Round the turning tool flange at the end of a robot arm a ring has to hold the shaft seal. It doesn't turn. Datum: the front face of the housing it sits on.

- Housing: 107 mm outside, bore 85 mm. Screw heads in that bore reach to 3 mm behind the datum.
- A reducer's nose, 64 mm across, stands out 3 mm ahead of the datum.
- Flange: 60 mm across from 7 to 16 mm ahead.
- Seal: bought, 60 × 80 × 8 mm, pressed in; it belongs from 8 to 16 mm ahead.
- Twelve M4 × 30 screws on a 95 mm circle, from 0°, clamp ring and housing to the arm. The housing takes 16 mm of their length, and they need 7 mm of thread.
- A 5 mm gauge bore, from the front, at radius 45.5 mm and 105°.
- Tools pass 20 mm ahead of the datum.
- IP54; 1,000 a year.

The ring carries only a seal and the clamping of twelve screws, so 6061-T6 does, turned from bar and painted black.

A spigot of 84.96 mm centres it in the housing, and with it the seal on the flange. It is only 2 mm long, which leaves 1 mm to the screw heads below. The 66 mm bore clears the reducer's nose by 1 mm and ends in a shoulder 8 mm ahead of the housing, where the seal stops. The 80 mm bore is 10 mm deep, so the seal sits 2 mm below the rim. The rim itself ends at 18 mm, behind the passing tools.

The screws set the rest: 30 less 16 less 7 leaves 7 mm of ring under their heads. On a 95 mm circle, with the outside at 102 mm, the 9 mm counterbores break out as open flutes. They still leave 3 mm of wall to the seal's bore. The gauge bore lies midway between two flutes.

CAD program (CadQuery, mm):

```python
"""A6 ring. z = 0 is the end of its spigot, so the datum, the housing's front face, lies at z = 2; the front looks up."""

import math
import cadquery as cq

LEAD_IN = 0.5
PLAY = 0.04
CLEAR = {4: 4.5}
ZERO_RADIUS = {"A6": 45.5}
WRIST_GAUGE = 5
REDUCER_FLANGE = (84, 7)  # diameter, thickness
REDUCER_BODY = (64, 18)  # diameter, depth under the seat
FLANGE_SEAL = (60, 80, 8)
A6_RING_D = 102
A6_RING_HEIGHT = 18
A6_CIRCLE = 95


def polar(radius, angle):
    return radius * math.cos(math.radians(angle)), radius * math.sin(math.radians(angle))


top = A6_RING_HEIGHT + 2
spigot_r = (REDUCER_FLANGE[0] + 1 - PLAY) / 2
outside_r = A6_RING_D / 2
bore_r = (REDUCER_BODY[0] + 2) / 2
seal_r = FLANGE_SEAL[1] / 2

# The contour (radius, z), with lead-in chamfers
outside = [
    (spigot_r - LEAD_IN, 0),
    (spigot_r, LEAD_IN),
    (spigot_r, 2),
    (outside_r - LEAD_IN, 2),
    (outside_r, 2 + LEAD_IN),
    (outside_r, top - LEAD_IN),
    (outside_r - LEAD_IN, top),
]
inside = [
    (bore_r + LEAD_IN, 0),
    (bore_r, LEAD_IN),
    (bore_r, 10 - LEAD_IN),
    (bore_r + LEAD_IN, 10),
    (seal_r, 10),
    (seal_r, top - LEAD_IN),
    (seal_r + LEAD_IN, top),
]

piece = (
    cq.Workplane("XZ")
    .polyline(outside + inside[::-1])
    .close()
    .revolve(360, (0, 0, 0), (0, 1, 0))
)

# flutes
flutes = (
    cq.Workplane("XY", origin=(0, 0, top))
    .polarArray(A6_CIRCLE / 2, 0, 360, 12)
    .circle(9 / 2)
    .extrude(-11)
)

# screws
screws = (
    cq.Workplane("XY", origin=(0, 0, A6_RING_HEIGHT - 9))
    .polarArray(A6_CIRCLE / 2, 0, 360, 12)
    .circle(CLEAR[4] / 2)
    .extrude(-8)
)

# A6 zeroing bore
zeroing_bore = (
    cq.Workplane("XY", origin=(0, 0, top))
    .pushPoints([polar(ZERO_RADIUS["A6"], 105)])
    .circle(WRIST_GAUGE / 2)
    .extrude(-8)
)

result = piece.cut(flutes).cut(screws).cut(zeroing_bore)
```
